When our linear axis is lifted or shipped, its carriage must not slide. I need a lock that the user can set and stow with one hex key, and that can't get lost, so it stays on the axis in both states.

Heights are from the base's sole. An upright face beside the axis has two M4 screw positions, 40 mm apart along the axis, at height 8.5. Above it, on the carriage, is a slot that opens downward at height 64 and is 8 mm deep. It is 14 long and 5 wide with round ends, its centre 1.5 mm out from the upright face. That face is only 10 mm high and rises from a floor at height 3, which runs outward under the lock. The carriage can be pushed to any position.

Allow for 50 kg at 1 g along the axis, 500 N. When stowed, nothing may reach height 61.8, where screw heads under the carriage pass. 400 a year.

A flat plate with three holes does it. Two holes fit the screws in one position, and turned by 90° the corner hole and the third fit them in the other, so the lock always hangs on the same pair.

It is laser-cut from 3 mm DC01 and zinc-plated, with no bends. At that thickness, flat on the upright face, it lies in the middle of the slot.

Upright, a 12 mm tongue reaches 61 mm above the screws and enters the slot by 5.5 mm, 2.5 short of its roof. The plate widens from just below the slot down to the far screw. Only the last 10 mm is slender: 500 N bends it to about 50 MPa. The screws take the tipping as a pair, roughly 730 N each.

The tongue stops well short of the roof so that it can be set reliably. It can't rise straight into the slot, which takes 5.5 mm where the floor leaves 1, so it must be leaned in with its foot outward. At about 14° it then takes up 3.7 mm across the slot, where the round ends leave 4.2, and goes in with nearly 0.5 mm to spare. A tongue 2 mm longer would take up all 4.2 mm, and with normal tolerances it could jam.

Stowed, the long leg lies along the axis and the highest corner is at 54.5, well below the carriage.

The model, in OpenSCAD:

```openscad
// Transit lock. It is drawn stowed. Screwed on with its long leg upright, it stands in the carriage's slot and holds the carriage for lifting and shipping.
// x runs along the axis and y upward; the origin is at the corner hole, 8.5 above the base's sole.

$fn = 96;
eps = 0.01;

CLEAR_M4 = 4.5;  // ISO 273 medium
SEAT_Z = 42;
TRAY_SCREW_Z = 8.5;
BLOCK_H = 30;
SADDLE_Z = SEAT_Z + BLOCK_H;
LOCK_T = 3;
LOCK_PITCH = 40;
LOCK_EDGE = 4.5;
LOCK_TONGUE = 12;
LOCK_HOLES = [[0, 0], [-LOCK_PITCH, 0], [0, LOCK_PITCH]];

function xy(p) = [p[0], p[1]];
function unit(v) = v / norm(v);

// Points of the arc of radius r that rounds corner p between its neighbours a and b.
function corner_arc(a, p, b, r) =
    let (
        u = unit(a - p),
        v = unit(b - p),
        half = acos(u * v) / 2,
        centre = p + unit(u + v) * r / sin(half),
        from = p + u * r / tan(half) - centre,
        start = atan2(from[1], from[0]),
        sweep = -sign(cross(u, v)) * (180 - 2 * half),
        steps = ceil($fn / 4)
    )
    [for (i = [0 : steps])
        centre + r * [cos(start + sweep * i / steps), sin(start + sweep * i / steps)]];

// A face from corners [x, y, radius].
module rounded(points) {
    n = len(points);
    polygon([
        for (i = [0 : n - 1])
            each corner_arc(xy(points[(i + n - 1) % n]), xy(points[i]),
                            xy(points[(i + 1) % n]), points[i][2])
    ]);
}

module lock_outline() {
    low = -LOCK_EDGE;
    high = LOCK_TONGUE - LOCK_EDGE;
    tip = SADDLE_Z - TRAY_SCREW_Z - 2.5;  // short enough to be leaned into the slot over the floor
    short = LOCK_PITCH + 6;
    rounded([
        [-low, low, 2],
        [-tip, low, 1],
        [-tip, high, 1],
        [-(tip - 10), high, 3],
        [-high, short, 3],
        [-low, short, 2]
    ]);
}

module lock() {
    difference() {
        linear_extrude(LOCK_T) lock_outline();
        for (p = LOCK_HOLES)
            translate([p[0], p[1], -eps])
                cylinder(d = CLEAR_M4, h = LOCK_T + 2 * eps);
    }
}

lock();
```
